The top edge of a clear door panel is screwed to this member of the door's frame. The frame's two uprights are 20 mm square aluminium tube, and their centre lines meet the rail's at 402 mm either side of its middle, in square corners. The panel is 4 mm acrylic, weighs 25 N and lies flat on the rail's front. Its M3 screws sit on the rail's centre line at the middle and at 360 mm either side, and must come out again when a scratched panel is changed. Someone may lean on the middle of the rail with 100 N. Twenty a year.

A hand in the middle is the worst case: 100 N x 804 mm / 4 = 20 N m if the ends are taken as free to tilt. In 20 x 20 x 2 mm aluminium tube, the section of the uprights, that gives about 36 MPa at the middle screw hole, so the common section is enough.

Both ends are sawn at 45°. The corners then close without caps, and the panel gets one flat front to lie on.

Panels will be changed, so the threads have to last, and 2 mm of aluminium gives an M3 screw only four turns. Three 5 mm holes in the front take steel rivet nuts instead, with a 0.5 mm countersink to bring their heads flush under the acrylic. The nuts go in after welding and coating, and until then the holes vent the tube.

The model, in FreeCAD:

```python
"""Door rail, lying on its back: its front faces +z and its top -y."""

from math import radians, tan
import FreeCAD as App
import Part
from FreeCAD import Vector

WIDTH = 870
TUBE = 20
TUBE_WALL = 2
TUBE_R = 4
FACE = WIDTH / 2
CORNER = FACE - TUBE / 2
M3_NUT = 5
NUT_SINK = 0.5
DOOR_GAP = 3
STILE_X = CORNER - TUBE - DOOR_GAP
DOOR_SCREW_X = (-360, 0, 360)


def rounded_bar(length, side, radius):
    """Square bar centred on the x axis, its long edges rounded."""
    bar = Part.makeBox(length, side, side, Vector(-length / 2, -side / 2, -side / 2))
    long_edges = [e for e in bar.Edges if e.BoundBox.XLength > length / 2]
    return bar.makeFillet(radius, long_edges)


def square_tube(length, mitre):
    """Lies along x; its mitres make it longer on the -y side."""
    stock = length + 2 * TUBE
    bore = TUBE - 2 * TUBE_WALL
    tube = rounded_bar(stock, TUBE, TUBE_R).cut(rounded_bar(stock, bore, TUBE_R - TUBE_WALL))
    slant = TUBE * tan(radians(mitre))
    outline = Part.makePolygon([
        Vector(-length / 2 - slant, -TUBE, -TUBE),
        Vector(length / 2 + slant, -TUBE, -TUBE),
        Vector(length / 2 - slant, TUBE, -TUBE),
        Vector(-length / 2 + slant, TUBE, -TUBE),
        Vector(-length / 2 - slant, -TUBE, -TUBE),
    ])
    return tube.common(Part.Face(outline).extrude(Vector(0, 0, 2 * TUBE)))


result = square_tube(2 * STILE_X, 45)
down = Vector(0, 0, -1)
sink_r = M3_NUT / 2 + NUT_SINK
for x in DOOR_SCREW_X:
    top = Vector(x, 0, TUBE / 2)
    result = result.cut(Part.makeCylinder(M3_NUT / 2, 2 * TUBE_WALL, top, down))
    # 90 degree countersink: as deep as its radius
    result = result.cut(Part.makeCone(sink_r, 0, sink_r, top, down))

Part.show(result)
```
